Three ultrasonic probes look out through the left front of a robot's plastic skirt, and one piece behind the skirt must hold them; we build 100 robots a year. From the floor under the robot's centre, the probes' axes pass through the skin at 96 mm height, at 78, 150 and 210 mm to the left and about 265, 250 and 213 mm forward. All look level, turned outward by about 5, 20 and 45 degrees, square to the skin in plan. Each probe is 16.3 mm in diameter and 14 mm long up to a 20.3 mm flange, weighs 9 g, goes in from behind and is to stand 1 mm proud of the skin. The skirt is 3 mm thick with 17 mm holes, and no screws may show on it. A failed probe must be replaceable.

What matters is that three probes point in three directions from a curved wall. Printing in PA12 gives the curve and the angles in one piece, without a tool. Three separate holders would each have to be aligned by hand.

The piece is a band 3 mm thick and 32 mm high that follows the skirt's inner face with 0.15 mm left for glue. Its front end is cut off upright at 62 mm from the middle. The other end is cut at 45 degrees in plan, nearly square to the wall at the corner, so no thin edge is left.

Each probe has a boss with a 16.5 mm bore and a 3 mm wall. A printed bore can come out about 0.3 mm small, and the probe has only 0.2 mm of play, so the bores are reamed to 16.5 mm before the band is glued in. The boss ends in a flat seat 13 mm behind the skin. With the flange against it, the 14 mm nose stands 1 mm proud. The probe weighs next to nothing, so a bead of silicone holds it and can be cut to change it.

The model, in build123d:

```python
"""Left probe strap."""

import functools
import math
from build123d import *

SKIRT = ((44, 275, 273, 332, 3.1, 3.8), (145, 267, 262, 312, 3.0, 3.6), (245, 257, 248, 282, 2.9, 3.25),
         (345, 242, 229, 248, 2.75, 2.9), (445, 220, 207, 213, 2.6, 2.6), (545, 195, 186, 186, 2.45, 2.45),
         (645, 180, 167, 167, 2.35, 2.35), (746, 174, 159, 159, 2.3, 2.3))
DRAFT = math.tan(math.radians(2))  # each half leans in from the side seam
WALL = 3
BOND = 0.15  # glue line under and beside formed shells
LINING = (WALL + BOND, 2 * WALL + BOND)  # depths under the skin of what is bonded inside
PROBE_STRAP_X = 62
PROBE_STRAP_Z = (80, 112)
PROBE_STRAP_APEX = 30
HEM_PORTS = [(side * x, 96) for side in (-1, 1) for x in (78, 150, 210)]
PROBE_D = 16.5
PROBE_NOSE = 14
HEM_FACE = 1
Z = Vector(0, 0, 1)
FAR = 2000


def block(x=(-FAR, FAR), y=(-FAR, FAR), z=(-FAR, FAR)):
    low, high = Vector(min(x), min(y), min(z)), Vector(max(x), max(y), max(z))
    return Solid.make_box(*(high - low), Plane(low))


def peg(point, way, d, length, start=0):
    """A cylinder along way, from start to start + length beyond the point."""
    return Solid.make_cylinder(d / 2, length, Plane(Vector(point) + Vector(way) * start, z_dir=Vector(way)))


def row_at(rows, z):
    """The sizes at any height, on smooth curves through the rows."""
    def rate(i):
        a, b = rows[max(i - 1, 0)], rows[min(i + 1, len(rows) - 1)]
        return [(v - u) / (b[0] - a[0]) for u, v in zip(a, b)]

    k = min(max(sum(r[0] <= z for r in rows) - 1, 0), len(rows) - 2)
    h = rows[k + 1][0] - rows[k][0]
    t = (z - rows[k][0]) / h
    if not 0 <= t <= 1:
        end = k + (t > 1)
        return [v + r * (z - rows[end][0]) for v, r in zip(rows[end], rate(end))]
    return [(1 + 2 * t) * (1 - t) ** 2 * a + t * (1 - t) ** 2 * h * p + t * t * (3 - 2 * t) * b + t * t * (t - 1) * h * q
            for a, b, p, q in zip(rows[k], rows[k + 1], rate(k), rate(k + 1))]


def skin_point(rows, side, z, turn):
    """A point of the front (side -1) or back (1); turn runs from -90 at the right seam to 90 at the left."""
    _, half, *sizes = row_at(rows, z)
    deep, full = sizes[side > 0], sizes[2 + (side > 0)]
    s, c = math.sin(math.radians(turn)), math.cos(math.radians(turn))
    r = (abs(s) ** full + abs(c) ** full) ** (-1 / full)
    return Vector((half - DRAFT * deep * r * c) * r * s, side * deep * r * c, z)


def skin_normal(rows, side, z, turn):
    across = skin_point(rows, side, z, turn + 0.01) - skin_point(rows, side, z, turn - 0.01)
    up = skin_point(rows, side, z + 0.1, turn) - skin_point(rows, side, z - 0.1, turn)
    return (up.cross(across) * side).normalized()


def skin_spot(rows, side, x, z, depth=0):
    """The point at a depth under the skin, and the way out, where the skin lies at x and z."""
    low, high = -90, 90
    for _ in range(30):
        turn = (low + high) / 2
        low, high = (turn, high) if skin_point(rows, side, z, turn).X < x else (low, turn)
    way = skin_normal(rows, side, z, turn)
    return skin_point(rows, side, z, turn) - way * depth, way


@functools.cache
def skin_curve(rows, side, z, depth):
    """The level curve at z that lies a depth under the skin, from seam to seam."""
    points = []
    for turn in range(-90, 91, 6):
        source = z
        for _ in range(3):
            source = z + depth * skin_normal(rows, side, source, turn).Z
        p = skin_point(rows, side, source, turn) - skin_normal(rows, side, source, turn) * depth
        points.append(Vector(p.X, p.Y * (abs(turn) < 90), z))
    return Edge.make_spline(points, parameters=list(range(len(points))))


def skin_levels(rows):
    heights = [r[0] for r in rows]
    inner = [a + (b - a) * k / 2 for a, b in zip(heights, heights[1:]) for k in (0, 1)]
    return [heights[0] - 20, *inner, heights[-1], heights[-1] + 10]


@functools.cache
def skin(rows, depth):
    """The solid whose face lies a depth under the skin; a negative depth stands proud."""
    return Solid.make_loft([Wire([skin_curve(rows, side, z, depth) for side in (-1, 1)]) for z in skin_levels(rows)])


def shell(rows, outer, inner, *zones):
    """The layer between two depths, as far as it lies in all the zones."""
    with BuildPart() as layer:
        add(skin(rows, outer))
        for zone in zones:
            add(zone, mode=Mode.INTERSECT)
        add(skin(rows, inner), mode=Mode.SUBTRACT)
    return layer.part


def within(rows, *solids):
    """Ribs and bosses, cut off inside the lining that carries them."""
    with BuildPart() as part:
        add(list(solids))
        add(skin(rows, sum(LINING) / 2), mode=Mode.INTERSECT)
    return part.part


def front_sector(apex):
    """The quarter that opens forward from y = apex. Its sides cut a lining off square at the body's front corners."""
    with BuildPart() as sector:
        with BuildSketch():
            Polygon((0, apex), (-400, apex - 400), (400, apex - 400), align=None)
        extrude(amount=FAR, dir=Z)
    return sector.part


def aimed(way, dip):
    """The direction that looks where way does in plan, so many degrees below level."""
    return Vector(way.X, way.Y).normalized() * math.cos(math.radians(dip)) - Z * math.sin(math.radians(dip))


def hem_ports():
    """Point on the skin and level axis of each probe, on both sides of the robot."""
    return [(point, aimed(way, 0)) for point, way in (skin_spot(SKIRT, -1, *spot) for spot in sorted(HEM_PORTS))]


def probe_holder(lining, ports, face):
    """A lining with a boss for each sensor, whose flange seats on it; ports are (point on the skin, axis, diameter)."""
    seat = face - PROBE_NOSE
    with BuildPart() as holder:
        add(lining)
        add(within(SKIRT, *[peg(point, way, d + 6, PROBE_NOSE, seat) for point, way, d in ports]))
        for point, way, d in ports:
            add([peg(point, way, d, 30, -20), peg(point, -way, d + 7, 5, -seat)], mode=Mode.SUBTRACT)
    return holder.part


lining = shell(SKIRT, *LINING, block(x=(PROBE_STRAP_X, FAR), y=(0, -FAR), z=PROBE_STRAP_Z), front_sector(PROBE_STRAP_APEX))

result = probe_holder(lining, [(point, way, PROBE_D) for point, way in hem_ports() if point.X > 0], HEM_FACE)
```
